Status lamps for a pair of stacked SFP ports sit on the circuit board behind the connector, but must be seen at the mouth. Bring their light forward, one path per lamp.

Zero is the middle of the column's mouth, on the board; mm.
- Lamps: x ±1.85, y 60; keep 1.3 above the board free for them.
- Windows: x ±1.85, z 12.7, in a plate whose rear face is at y 0.25.
- From y 0.25 to 36 the path runs in a channel 6.5 high, centred on z 12.7.
- From y 38.5 back, a groove in the connector guides the part: 6.1 wide, 2.4 high, centred on z 12.7. Below the groove the connector's body ends at y 56.
- The cage closes at y 61.55. The part is shut in without screws or glue.
- 36,000 a year, up to 65 °C ambient.

Clear polycarbonate carries the light and stands the heat, and injection moulding suits 36,000 identical pieces a year.

Each lamp gets its own bar, 2.2 mm square, at the windows' 3.7 mm spacing. The pair is 5.9 mm wide and has 0.1 mm of play on each side in the connector's groove. The front ends start right behind the plate, so little light is lost there.

At the rear the top corner of each bar is cut at 45°. Polycarbonate reflects light fully beyond about 39°, so this face turns it without any coating. A leg then runs down to 1.4 mm above the board, over the lamp. The legs taper by 1° so that they leave the mould.

Two short webs, at y 20 and y 53, join the bars into one part. They are only 3 mm long, because light leaks from one bar to the other through them.

The part in CadQuery (millimetres):

```python
"""SFP light pipe."""

import cadquery as cq

FOIL = 0.25
SFP_H = 8.95
SFP_BAND = 7
SFP_TOP = 2 * (SFP_H + FOIL) + SFP_BAND
SFP_MID = SFP_TOP / 2
PIPE = 2.2
ARROW_PITCH = 3.7
LED_Y = 60


def about(middle, size):
    return middle - size / 2, middle + size / 2


def row(count, pitch):
    return [pitch * (i - (count - 1) / 2) for i in range(count)]


count = 2
pitch = ARROW_PITCH
start = FOIL
height = SFP_MID

(low, high), (near, far) = about(height, PIPE), about(LED_Y, PIPE)

pipe = (
    cq.Workplane("YZ")
    .polyline([(start, low), (far, low), (far, low + 0.5), (near + 0.5, high), (start, high)])
    .close()
    .extrude(PIPE / 2, both=True)
)
leg = (
    cq.Workplane(cq.Plane(origin=(0, LED_Y, low), xDir=(1, 0, 0), normal=(0, 0, -1)))
    .rect(PIPE, PIPE)
    .extrude(low - 1.4, taper=1)
)

pipes = cq.Workplane("XY")
for x in row(count, pitch):
    pipes = pipes.union(pipe.translate((x, 0, 0))).union(leg.translate((x, 0, 0)))
for y in (20, LED_Y - 7):
    pipes = pipes.union(
        cq.Workplane("XY", origin=(0, y, height)).box((count - 1) * pitch, 3, PIPE)
    )

result = pipes
```
